Body of a robot's magnetic gripper: it joins the round magnet unit to the adapter plate and houses the electronics. Sizes in mm, heights above the magnet unit's top plate.
- Plate: four M4 threads on a 30 circle; a 3 mm pin, 5 high, 19 off centre. Round it stands a rim, 58 inside, 63 outside, 4.3 high; the joint must be drip-tight.
- Opposite the pin, 18 off centre, the coil header's ten pins rise to 11.2, into a 10 x 4 socket that hangs down to 8.
- Two 43 square boards, M3 on a 32 square, from 12.5; wiring to 68; a lid above.
- Adapter: four M6 threads on a 51 square, 10 mm heads below, 9 mm sleeves (2 proud) at two corners.
- Two M16 connectors from inside, 21 mm flanges, at 26.5 and 52.5; opposite, three 2.5 mm light pipes, 8 apart, at 14.5. Below the connectors, 9 off their centre line, an M4 earth screw at 10.5.
- 1,360 N pull; 270 N sideways, 55.5 below datum.
- 400 a year, light.

Low mass and modest loads point to aluminium. At 400 a year I mill it from square 6061-T6 bar and anodise it.

- A 57.94 mm spigot centres in the 58 mm rim. Its 55.6 mm neck leaves a 1.2 mm gap, which squeezes a 1.5 mm O-ring by 20 %.
- The floor is 9.5 mm thick. The M4 heads sink into it, with 5 mm of metal under them.
- A window of 13 x 6.5 mm lets the header's pins up through the floor; the socket dips 1.5 mm into it.
- The 64 mm square body has relieved corners under a 20 mm flange, so M6 screws enter from below. Their heads clear the relief by about 0.2 mm.
- The cavity is 44 mm square. Its 10 mm corner radius keeps 3.9 mm of wall behind the reliefs, and leaves 24 mm of flat for the 21 mm connector flanges.
- Four corner ledges carry the lower board; the sump between them clears its solder joints.
- The lid's recess is an octagon, which keeps clear of the sleeve seats.

CAD program (CadQuery, mm):

```python
"""Housing. Here z = 0 is the body's underside, 4.5 above the brief's datum."""

import math
import cadquery as cq

EDGE, LEAD_IN = 0.5, 0.3  # chamfers: outer edges; mouths and small edges
PITCH = {3: 0.5, 4: 0.7, 5: 0.8}  # ISO 261 coarse
CLEARANCE = {3: 3.4, 4: 4.5, 5: 5.5}  # ISO 273 medium
SQUEEZE = 0.2
HOUSING_Z = 60
SEAT_Z = 45.5
PILOT_D = 58  # centres the housing
PLATE_T = 10
POT_SCREW = 4
POT_SCREW_PCD = 30
DOWEL_Y = 19
DOWEL_HOLE_D = 3.1
SIDE, BODY_H, FLANGE_H, CORNER_R = 64, 48, 20, 7.5
HOUSING_H = BODY_H + FLANGE_H
FLAT_W, LEAD_ANGLE, FLANK_ANGLE, BLEND_R, ROOT_R = 28.5, 30, 80, 5, 10  # corner reliefs for the screw heads
MOUNT_PITCH, MOUNT_D, MOUNT_MOUTH_D = 51, 6.4, 7  # four M6 screws from below
SLEEVE_D, SLEEVE_DEPTH = 9, 2.1  # H7 seats for two 9 x 4 centring sleeves, which come with the adapter screws
SPIGOT_D, SPIGOT_H = PILOT_D - 0.06, HOUSING_Z - SEAT_Z - PLATE_T
RING_CORD = 1.5
NECK_H = 2
NECK_D = PILOT_D - 2 * RING_CORD * (1 - SQUEEZE)
CAVITY, CAVITY_R, FLOOR_Z, LEDGE_Z, LEDGE_SPAN = 44, 10, 5, 8, 38.4
WALL = (SIDE - CAVITY) / 2
POT_CBORE_D, POT_CBORE_Z = 8, 0.5
WINDOW_L, WINDOW_W = 13, 6.5  # lets the coil header through the floor
RECESS, RECESS_DIAGONAL, RECESS_R, RECESS_DEPTH = 61, 60, 6, 3.2  # the cover seats on its floor
GASKET_T = 1.5
REBATE_W = 2
REBATE_DEPTH = GASKET_T * (1 - SQUEEZE)
COVER_SCREW = 3
COVER_SCREW_PITCH = (20, 52.5)
COVER_THREAD_L = 6.5
LABEL_W, LABEL_H, LABEL_Z = 44, 12.5, 58
PANEL_W, PANEL_H, PANEL_R, PANEL_Z = 26, 15, 4.5, 13.5
FILM_SINK = 0.5
FILM_PLAY = 0.2
LAMP_PITCH = 8
LAMP_Z = 10
PIPE_D, PIPE_HEAD_D, PIPE_HEAD_H, PIPE_PLAY = 2.5, 3.5, 0.8, 0.1
EARTH_SCREW = 4
EARTH_Y = 9
EARTH_Z = 6
EARTH_THREAD_L = 7
POWER_Z = 22
SIGNAL_Z = 48
PORT_D = 16
PORT_FLAT, PORT_PLAY = 7, 0.1  # a flat on the M16 connector's thread and in its hole sets the coding key upright
BOARD_PITCH = 32
BOARD_SCREW = 3
COIL_PORT = dict(at=(0, -18))


def grid(dx, dy):
    """The corners of a centred rectangle."""
    return [(x, y) for x in (-dx / 2, dx / 2) for y in (-dy / 2, dy / 2)]


MOUNT_HOLES = grid(MOUNT_PITCH, MOUNT_PITCH)
SLEEVE_SEATS = MOUNT_HOLES[1:3]
BOARD_HOLES = grid(BOARD_PITCH, BOARD_PITCH)
COVER_SCREWS = grid(*COVER_SCREW_PITCH)
LAMPS = [(-LAMP_PITCH, LAMP_Z), (0, LAMP_Z), (LAMP_PITCH, LAMP_Z)]
LABEL_SIDE = cq.Plane(origin=(0, -SIDE / 2, 0), xDir=(1, 0, 0), normal=(0, -1, 0))
LAMP_SIDE = cq.Plane(origin=(-SIDE / 2, 0, 0), xDir=(0, -1, 0), normal=(-1, 0, 0))
PORT_SIDE = cq.Plane(origin=(SIDE / 2, 0, 0), xDir=(0, 1, 0), normal=(1, 0, 0))


def level(z):
    """A workplane at height z that faces up."""
    return cq.Workplane("XY", origin=(0, 0, z))


def underside(z):
    """A workplane at height z that faces down."""
    return cq.Workplane(cq.Plane(origin=(0, 0, z), xDir=(1, 0, 0), normal=(0, 0, -1)))


def tapped_hole(body, workplane, points, d, depth):
    """A blind thread with its mouth chamfered, drilled three pitches deeper."""
    return (
        body.copyWorkplane(workplane)
        .pushPoints(points)
        .cskHole(d, d + 2 * LEAD_IN, 90, depth)
        .copyWorkplane(workplane)
        .pushPoints(points)
        .hole(d - PITCH[d], depth + 3 * PITCH[d])
    )


def octagon(across, diagonal, radius, z, height):
    a = across / 2
    b = diagonal / math.sqrt(2) - a
    points = [(a, -b), (a, b), (b, a), (-b, a), (-a, b), (-a, -b), (-b, -a), (b, -a)]
    return level(z).polyline(points).close().extrude(height).edges("|Z").fillet(radius)


def rounded_square(width, radius, z, height):
    return level(z).rect(width, width).extrude(height).edges("|Z").fillet(radius)


def arc_step(radius, start, end):
    """The way from end to end of an arc whose heading turns from start to end, in degrees."""
    a, b = math.radians(start), math.radians(end)
    r = math.copysign(radius, end - start)
    return r * (math.sin(b) - math.sin(a)), r * (math.cos(a) - math.cos(b))


def relieved_body():
    """The square with its corners relieved: a lead-out, a blend, the root, a blend, a lead-out."""
    lead, flank = math.radians(45 - LEAD_ANGLE), math.radians(FLANK_ANGLE - 45)
    half_chord = (SIDE - FLAT_W) / 2 / math.sqrt(2)
    lead_length = (half_chord - BLEND_R * (math.sin(lead) + math.sin(flank)) - ROOT_R * math.sin(flank)) / math.cos(lead)
    relief = (
        cq.Workplane("XY")
        .moveTo(SIDE / 2, FLAT_W / 2)
        .polarLine(lead_length, 90 + LEAD_ANGLE)
        .tangentArcPoint(arc_step(BLEND_R, 90 + LEAD_ANGLE, 90 + FLANK_ANGLE))
        .tangentArcPoint(arc_step(ROOT_R, 90 + FLANK_ANGLE, 180 - FLANK_ANGLE))
        .tangentArcPoint(arc_step(BLEND_R, 180 - FLANK_ANGLE, 180 - LEAD_ANGLE))
        .lineTo(FLAT_W / 2, SIDE / 2)
        .lineTo(SIDE, SIDE)
        .close()
        .extrude(BODY_H)
    )
    body = cq.Workplane("XY").rect(SIDE, SIDE).extrude(BODY_H)
    for angle in (0, 90, 180, 270):
        body = body.cut(relief.rotate((0, 0, 0), (0, 0, 1), angle))
    return body


recess_z = HOUSING_H - RECESS_DEPTH

# body, flange and spigot
body = relieved_body().faces("<Z").edges().chamfer(LEAD_IN)
flange = rounded_square(SIDE, CORNER_R, BODY_H, FLANGE_H).faces(">Z").edges().chamfer(EDGE)
spigot = level(0).circle(SPIGOT_D / 2).extrude(NECK_H - SPIGOT_H).faces("<Z").edges().chamfer(LEAD_IN)
neck = level(0).circle(NECK_D / 2).extrude(-SPIGOT_H).faces("<Z").edges().chamfer(LEAD_IN)
housing = body.union(flange).union(spigot.union(neck))

# the cover's recess and the cavity; the power board lies on the four ledges that the sump leaves
housing = (
    housing.cut(octagon(RECESS, RECESS_DIAGONAL, RECESS_R, recess_z, RECESS_DEPTH))
    .cut(rounded_square(CAVITY + 2 * REBATE_W, CAVITY_R + REBATE_W, recess_z, -REBATE_DEPTH))
    .cut(rounded_square(CAVITY, CAVITY_R, LEDGE_Z, HOUSING_H))
    .cut(octagon(CAVITY, LEDGE_SPAN, CAVITY_R, FLOOR_Z, LEDGE_Z - FLOOR_Z))
)
housing = tapped_hole(housing, level(recess_z), COVER_SCREWS, COVER_SCREW, COVER_THREAD_L)

# robot side
housing = (
    housing.copyWorkplane(underside(BODY_H))
    .pushPoints(MOUNT_HOLES)
    .cskHole(MOUNT_D, MOUNT_MOUTH_D, 118, FLANGE_H)
    .copyWorkplane(level(HOUSING_H))
    .pushPoints(SLEEVE_SEATS)
    .cskHole(SLEEVE_D, SLEEVE_D + 2 * LEAD_IN, 90, SLEEVE_DEPTH)
)

# floor: screws, dowel, window for the coil header, threads for the standoffs
housing = (
    housing.copyWorkplane(level(FLOOR_Z))
    .polarArray(POT_SCREW_PCD / 2, 45, 360, 4)
    .cboreHole(CLEARANCE[POT_SCREW], POT_CBORE_D, FLOOR_Z - POT_CBORE_Z, FLOOR_Z + SPIGOT_H)
    .copyWorkplane(underside(-SPIGOT_H))
    .pushPoints([(0, -DOWEL_Y)])
    .cskHole(DOWEL_HOLE_D, DOWEL_HOLE_D + 2 * LEAD_IN, 90, SPIGOT_H + FLOOR_Z)
    # opened out through the spigot, so that the tap has only the floor to cut
    .copyWorkplane(underside(-SPIGOT_H))
    .pushPoints(BOARD_HOLES)
    .hole(CLEARANCE[POT_SCREW], SPIGOT_H)
    .copyWorkplane(underside(0))
    .pushPoints(BOARD_HOLES)
    .cskHole(BOARD_SCREW, CLEARANCE[POT_SCREW], 140, LEDGE_Z)
)
window = level(-SPIGOT_H).center(*COIL_PORT["at"]).slot2D(WINDOW_L, WINDOW_W).extrude(SPIGOT_H + FLOOR_Z)
housing = housing.cut(window)

# sides: label, lamp panel and light pipes, connectors and earth
label = (
    cq.Workplane(LABEL_SIDE)
    .center(0, LABEL_Z)
    .slot2D(LABEL_W + 2 * FILM_PLAY, LABEL_H + 2 * FILM_PLAY)
    .extrude(-FILM_SINK)
)
panel = (
    cq.Workplane(LAMP_SIDE)
    .center(0, PANEL_Z)
    .rect(PANEL_W + 2 * FILM_PLAY, PANEL_H + 2 * FILM_PLAY)
    .extrude(-FILM_SINK)
    .edges("|X")
    .fillet(PANEL_R + FILM_PLAY)
)
housing = (
    housing.cut(label)
    .cut(panel)
    .copyWorkplane(cq.Workplane(LAMP_SIDE))
    .pushPoints(LAMPS)
    .cboreHole(PIPE_D + PIPE_PLAY, PIPE_HEAD_D + PIPE_PLAY, FILM_SINK + PIPE_HEAD_H, WALL)
)

# the connector's thread, with its flat underneath
port_r, port_flat = PORT_D / 2 + PORT_PLAY, PORT_FLAT + PORT_PLAY
half_flat = math.sqrt(port_r**2 - port_flat**2)
port = (
    cq.Workplane(PORT_SIDE)
    .moveTo(-half_flat, -port_flat)
    .threePointArc((0, port_r), (half_flat, -port_flat))
    .close()
    .extrude(-WALL)
)
for z in (POWER_Z, SIGNAL_Z):
    housing = housing.cut(port.translate((0, 0, z)))
housing = tapped_hole(housing, cq.Workplane(PORT_SIDE), [(EARTH_Y, EARTH_Z)], EARTH_SCREW, EARTH_THREAD_L)

result = housing
```
